An elbow-shaped link joins two joints of a display arm whose axes are square to each other. It has two inner and two outer plates on edge; this is an inner one, 22 mm off the link's middle plane. Datum: the first joint's axis on its mating face, z into the link, x toward the second joint.

- First disc: 200 mm across, 4.76 mm thick, with a slot 40.5 x 5.6 mm for this plate, centred on the axis. Its mating face has a recess 112 mm across and 0.5 mm deep, so that it bears on its rim only.
- Second disc: 160 mm across, 7.94 mm thick, with the same slot. Its mating face is at x = 150, its axis at z = 138.
- Three ribs, 76 x 4.76 mm, run through to the outer plates: one parallel to the first disc at x = 0, z = 42, and two parallel to the second at x = 21 and 108, z = 138.
- Load: 150 N m in the plate's plane.
- Weld room at the discs' rims: 2 mm.
- 120 a year.

Slots and tabs let the link hold itself square for welding, so I laser cut the plate from 4.76 mm S355, which enters the 5.6 mm slots.

At 22 mm off centre the large disc is 195 mm wide, and the foot takes 190 of it. The small disc is 154 mm wide there, and the plate meets it with 142 mm. The outer corner has a 95 mm radius, the inner one 10 mm.

A 40 mm tab at each end stands out 4 mm. That stops 0.76 mm short of the thin disc's mating face and 0.26 mm short of the floor of its recess, so a plug weld can be dressed flush with that floor.

The ribs pass through slots of 76.5 x 5.26 mm. At the slot nearest the second disc, 150 N m gives about 11 MPa, so the plate needs no more thickness.

CAD program (build123d, mm):

```python
"""Shoulder inner plate, drawn flat: y is the link's z, and z = 0 is the middle of the plate's thickness."""

from dataclasses import dataclass
from build123d import *

T5 = 4.76
T8 = 7.94
PLAY = 0.5  # of a tab or rib in its slot; a rib is clamped to one side of it for welding
INNER_TAB = 40
OUTER_TAB = 24
TAB_H = 4
RIB_W = 76
NECK_Z = 42


@dataclass(frozen=True)
class Plate:
    foot: float  # half of its width on the first disc
    half: float  # half of its width further on
    outside: float  # radius outside a bend
    inside: float  # radius inside a bend


@dataclass(frozen=True)
class Link:
    """Rises along z from its first disc, runs along x, and ends straight on (L), turned back (C) or turned onward (S)."""

    form: str
    rise: float
    run: float
    discs: tuple  # thickness of the first and the last
    inner: Plate
    outer: Plate
    ribs: tuple  # (x, z, angle, width) of each

    @property
    def end(self):
        """The mating face of the last disc."""
        return {"L": Location((self.run, 0, self.rise), (0, 90, 0)), "C": Location((self.run, 0, 0), (0, 180, 0)), "S": Location((self.run, 0, 2 * self.rise))}[self.form]


SHOULDER_RISE, SHOULDER_RUN = 138, 150
SHOULDER_RIB_X = 21
SHOULDER = Link("L", SHOULDER_RISE, SHOULDER_RUN, (T5, T8), Plate(95, 71, 95, 10), Plate(62, 40, 60, 30),
                ((0, NECK_Z, 0, RIB_W), (SHOULDER_RUN - NECK_Z, SHOULDER_RISE, 90, RIB_W), (SHOULDER_RIB_X, SHOULDER_RISE, 90, RIB_W)))
link = SHOULDER
inner = True

plate, (first, last) = link.inner if inner else link.outer, link.discs
f, h, rise, run = plate.foot, plate.half, link.rise, link.run
out, bend = plate.outside, plate.inside
if link.form == "L":
    corners = [(-f, first, 0), (-f, rise + h, out), (run - last, rise + h, 0), (run - last, rise - h, 0), (f, rise - h, bend), (f, first, 0)]
    last_tab = Location((run - last, rise), 90)
elif link.form == "C":
    corners = [(-f, first, 0), (-f, rise + h, out), (run + h, rise + h, out), (run + h, last, 0), (run - h, last, 0), (run - h, rise - h, bend), (f, rise - h, bend), (f, first, 0)]
    last_tab = Location((run, last))
else:
    top = 2 * rise - last
    corners = [(-f, first, 0), (-f, rise + h, out), (run - h, rise + h, bend), (run - h, top, 0), (run + h, top, 0), (run + h, rise - h, out), (f, rise - h, bend), (f, first, 0)]
    last_tab = Location((run, top))
with BuildPart() as part:
    with BuildSketch() as outline:
        Polygon(*[(x, y) for x, y, _ in reversed(corners)], align=None)
        for x, y, radius in corners:
            if radius:
                fillet(outline.vertices().sort_by_distance((x, y, 0))[0], radius)
        with Locations(Location((0, first)), last_tab):
            Rectangle(INNER_TAB if inner else OUTER_TAB, 2 * TAB_H)
        if inner:
            for x, y, angle, width in link.ribs:
                with Locations(Location((x, y), angle) * Pos(0, PLAY / 2)):
                    Rectangle(width + PLAY, T5 + PLAY, mode=Mode.SUBTRACT)
    extrude(amount=T5 / 2, both=True)

result = part.part
```
